This lever carries one leg of a toy spider and swings it about 6 degrees each way, twice a second. Datum: the hip axis, on top of the lower bearing boss; x points out along the leg, z up.

- Hip: a fixed 2.5 mm steel pin. The plate above starts at z = 6.95.
- Drive: an acetal slider 2.7 mm thick, from z = 1.15 to 3.85, with a notch 4.95 mm wide at x = -13, whose mouth toward the hip lies at x = -11.2. It moves 1.4 mm each way, 6 to 39 degrees off square to the leg, depending on which leg it is. A second slider passes over it from z = 4.
- Body wall: an opening 9.4 mm wide, somewhere between x = 5 and 17.
- Thigh: a slot 6.05 mm wide at its top, with seats at z = 6.75 near x = 20 and x = 32, and a 2.3 mm screw from below at x = 27.5.

A child may push the leg's tip, at x = 120, with 10 N. We need 400,000 a year.

The push sets the section. 10 N at 120 mm bends the stub with nearly 1,200 N mm, and the slot allows only 6 mm of width. I use the full height, 6.7 mm, and core the stub from below with a 2.9 mm pocket under a 1.6 mm roof, so that none of its walls is thick enough to sink. The tail stays solid, 3.5 mm thick; it may sink a little, which only adds play in the notch. Where the pocket starts, that gives 1,168 × 3.8 / 103 = 43 MPa. Acetal yields at about 65, and it also runs dry on the steel pin, so it is moulded in acetal. The slider is acetal as well; run dry, that pair wears faster than acetal on steel and may squeak, which a dab of silicone grease in the notch cures.

The long pocket's upright corners have a radius of 1.4 mm, so its ends are nearly round. A sharp corner there can double the 43 MPa to 86, past the yield, and acetal cracks from such notches. The usual radius of half a wall, 0.8 mm, isn't enough: reckoned as a stepped bar, the stub still sees about 1.7 times the stress, 43 × 1.7 = 73 MPa. With 1.4 mm it is about 1.4 times, 43 × 1.4 = 60 MPa, a little under the yield. The edges under the roof stay sharp, as they lie nearer the middle of the section: 1,168 × 1.3 / 103 = 15 MPa, or 30 if doubled.

The pin's bore is 2.6 mm. The tail ends in a round 4.8 mm knuckle that can turn in the notch, behind a neck 4.1 mm wide that stays clear of the notch's mouth. Its top lies at z = 3.55, under the second slider. The stub runs to x = 33, so the thigh bears on it on both sides of the screw.

The model, in FreeCAD:

```python
"""Hip lever. Heights count from the floor that the toy stands on: the brief's z = 0 lies at 17.15 here."""

import math
import FreeCAD as App
import Part
from FreeCAD import Vector

THIN = 1.6
DRAFT = 0.6
CLEAR = 2.6
LEG_SCREW_X = 27.5
LEVER_Z = (17.2, 23.9)
PIN_D = 2.5
PIN_PLAY = 0.1
LEVER_HUB = 6.6
STUB_HALF = 3
STUB_END = 33
POCKET_R = 1.4  # upright corners of the long pocket, where the stub is stressed most; just under half the pocket's width
TAIL, KNUCKLE, NECK, TAIL_FLARE = 13, 4.8, (2.8, 2.05), 6.2  # a tail ends in a round knuckle; neck: how far from it, half width
TAIL_Z = ((LEVER_Z[0], 20.7), (21.3, LEVER_Z[1]))  # bottom and top of the tail: for this lever, k = 0, and for a like one on the second slider, k = 1


def tan(angle):
    return math.tan(math.radians(angle))


def inset(points, by):
    """An outline moved inward."""
    way = math.copysign(1, sum(a[0] * b[1] - b[0] * a[1] for a, b in zip(points, points[1:] + points[:1])))
    moved = []
    for before, p, after in zip(points[-1:] + points[:-1], points, points[1:] + points[:1]):
        u, v = (Vector(*p, 0) - Vector(*before, 0)).normalize(), (Vector(*after, 0) - Vector(*p, 0)).normalize()
        step = (u + v) * (way * by / (1 + u.dot(v)))
        moved.append((p[0] - step.y, p[1] + step.x))
    return moved


def peg(root, tip, d, draft=DRAFT):
    """A round post or core pin, d across at its tip and wider toward its root."""
    way = Vector(*tip) - Vector(*root)
    return Part.makeCone(d / 2 + way.Length * tan(draft), d / 2, way.Length, Vector(*root), way)


def post(at, root, tip, d, draft=DRAFT):
    return peg((*at[:2], root), (*at[:2], tip), d, draft)


def prism(points, root, tip, draft=DRAFT):
    """A polygon drawn from root to tip, narrowing by its draft."""
    ends = [(root, points), (tip, inset(points, abs(tip - root) * tan(draft)))]
    return Part.makeLoft([Part.makePolygon([Vector(*p, z) for p in outline + outline[:1]]) for z, outline in ends], True, True)


def rounded(x0, x1, y0, y1, z, r):
    """The outline of a rectangle with corners of radius r."""
    centres = [(x1 - r, y1 - r), (x0 + r, y1 - r), (x0 + r, y0 + r), (x1 - r, y0 + r)]
    arcs = [Part.Arc(Part.Circle(Vector(x, y, z), Vector(0, 0, 1), r), i * math.pi / 2, (i + 1) * math.pi / 2)
            for i, (x, y) in enumerate(centres)]
    edges = []
    for arc, after in zip(arcs, arcs[1:] + arcs[:1]):
        edges += [arc.toShape(), Part.LineSegment(arc.EndPoint, after.StartPoint).toShape()]
    return Part.Wire(edges)


def pad(x0, x1, y0, y1, root, tip, draft=DRAFT, r=0):
    """A rectangle drawn from root to tip, narrowing by its draft, with corners of radius r."""
    if not r:
        return prism([(x0, y0), (x1, y0), (x1, y1), (x0, y1)], root, tip, draft)
    ends = [(root, 0), (tip, abs(tip - root) * tan(draft))]
    return Part.makeLoft([rounded(x0 + less, x1 - less, y0 + less, y1 - less, z, r - less) for z, less in ends], True, True)


def bore(d, z0, z1):
    """A through hole on the axis with a lead-in at each end."""
    lower = Part.makeCone(d / 2 + 0.2, d / 2, 0.3, Vector(0, 0, z0))
    middle = Part.makeCylinder(d / 2, z1 - z0 - 0.6, Vector(0, 0, z0 + 0.3))
    upper = Part.makeCone(d / 2, d / 2 + 0.2, 0.3, Vector(0, 0, z1 - 0.3))
    return middle.multiFuse([lower, upper]).removeSplitter()


k = 0

(z0, z1), (neck, neck_half), hub = LEVER_Z, NECK, LEVER_HUB / 2
(root, tip), tail_tip = (LEVER_Z[::-1], TAIL_Z[k][0]) if k else (LEVER_Z, TAIL_Z[k][1])
tail = [(0, hub - 0.1), (TAIL_FLARE - TAIL, hub - 0.1), (neck - TAIL, neck_half), (-TAIL, neck_half)]

lever = post((0, 0), root, tip, LEVER_HUB).fuse(pad(0.5, STUB_END, -STUB_HALF, STUB_HALF, root, tip)).removeSplitter()
lever = lever.multiFuse([
    prism(tail + [(x, -y) for x, y in tail[::-1]], root, tail_tip),
    post((-TAIL, 0), root, tail_tip, KNUCKLE - 0.03),
]).removeSplitter()
for tool in (bore(PIN_D + PIN_PLAY, z0, z1), post((LEG_SCREW_X, 0), z0 - 1, z1 + 1, CLEAR)):
    lever = lever.cut(tool)
for x0, x1, r in ((3.2, LEG_SCREW_X - 2.8, POCKET_R), (LEG_SCREW_X + 2.6, STUB_END - 1.2, 0)):
    lever = lever.cut(pad(x0, x1, -1.45, 1.45, z0 - 1, z1 - THIN, r=r))

result = lever.removeSplitter()
Part.show(result)
```
